- Inside a three-fingered claw, this nut rides on a screw and pushes three spring-loaded sleeves forward together.
- Datum: the screw's axis.
- Screw: nylon, 28 mm outside, 22 mm root, three square threads, lead 24 mm, ridges 3.7 mm thick. A 33 mm collar behind stops the plate.
- Three fixed rods, 4 mm across, at 20 mm radius and 120° apart, keep it from turning.
- A sleeve 7.4 mm across slides on each rod and rests on the plate's front. At the front end of the stroke the sleeves meet fixed stops, and so stop the plate.
- At the front end of its 12 mm stroke the plate passes over a 20 mm servo disc, and the servo's case lies 8 mm in front of the plate's back face.
- Load: 39 N from each sleeve, 431 N in all and 2.9 N·m of turning moment if the drive stalls against its stop.
- Greased, dusty. Nine plates a year.

Acetal runs well on nylon with a little grease, so the nut is acetal and needs no bush.

Bore and threads are cut on the lathe, then the outline is milled. The bore is 22.6 mm, which also clears the servo disc by 1.3 mm all round. The grooves are 4.3 mm wide for 3.7 mm ridges. The 0.6 mm of play does no harm, because the springs press the same flanks together whenever a sleeve rests on the plate.

At 6 mm thick, the plate keeps 2 mm from the servo's case. The hub has a 17 mm radius, 2.7 mm outside the grooves, and also lands on the collar. Three arms 9 mm wide reach the rods and give each sleeve a full seat; 39 N on about 29 mm² is 1.3 MPa. If the drive stalls with the sleeves on their stops, each seat takes 431/3 = 144 N, or 5 MPa, which acetal still bears easily. The rod holes are 4.2 mm. At stall the turning moment puts only 2.9/(3 × 0.02) = 48 N on each rod. Fillets of 3.5 mm join arms and hub.

CAD program (build123d, mm):

```python
"""Moving plate."""

from functools import cache
from build123d import *

PLAY = 0.2
FINGERS = (0, 120, 240)
ROD_R = 20
ROD_D = 4
SCREW_D = 28
SCREW_ROOT = 22
SCREW_LEAD = 24
SCREW_STARTS = 3
SCREW_PLAY = 0.3
GROOVE_Z = 2
MOVER_Z, MOVER_T, MOVER_HUB_R, MOVER_ARM = 16, 6, 17, 9
CARRIED = -1
SCREW_PITCH = SCREW_LEAD / SCREW_STARTS
GROOVE_W, NUT_BORE_R, NUT_ROOT_R = SCREW_PITCH / 2 + SCREW_PLAY, SCREW_ROOT / 2 + SCREW_PLAY, SCREW_D / 2 + SCREW_PLAY
NUT_GROOVE_Z = GROOVE_Z + SCREW_PITCH / 2 - MOVER_Z - CARRIED


def turned(point, angle):
    """A point of the plane, turned about the origin."""
    return tuple(Vector(*point).rotate(Axis.Z, angle))[:2]


ROD_HOLES = [turned((ROD_R, 0), a) for a in FINGERS]


def cut_circles(points, d):
    """Circles for holes, as a sketch of their own that the caller subtracts or adds."""
    with BuildSketch() as holes:
        with Locations(*points):
            Circle(d / 2)
    return holes.sketch


def screw_groove(inner, outer, z):
    """One turn of a groove between two radii, which starts on +x at height z."""
    with BuildPart() as part:
        with BuildLine():
            Helix(SCREW_LEAD, SCREW_LEAD, (inner + outer) / 2, center=(0, 0, z))
        with BuildSketch(Plane.XZ):
            with Locations(((inner + outer) / 2, z)):
                Rectangle(outer - inner, GROOVE_W)
        sweep(is_frenet=True)
    return part.part


@cache
def make_moving_plate():
    """The lead screw's nut. Its three arms run on the guide rods and press the sliders forward"""
    with BuildPart() as part:
        with BuildSketch() as plan:
            Circle(MOVER_HUB_R)
            with PolarLocations(ROD_R / 2, len(FINGERS)):
                SlotCenterToCenter(ROD_R, MOVER_ARM)
            fillet(plan.vertices().filter_by(lambda v: abs(Vector(v).length - MOVER_HUB_R) < 0.01 and abs(v.Y) > 0.01), 3.5)
            add(cut_circles(ROD_HOLES, ROD_D + PLAY), mode=Mode.SUBTRACT)
            Circle(NUT_BORE_R, mode=Mode.SUBTRACT)
        extrude(amount=MOVER_T)
        groove = screw_groove(NUT_BORE_R - 1, NUT_ROOT_R, NUT_GROOVE_Z)
        for start in range(SCREW_STARTS):
            add(groove, rotation=(0, 0, 360 * start / SCREW_STARTS), mode=Mode.SUBTRACT)
    return part.part


result = make_moving_plate()
```
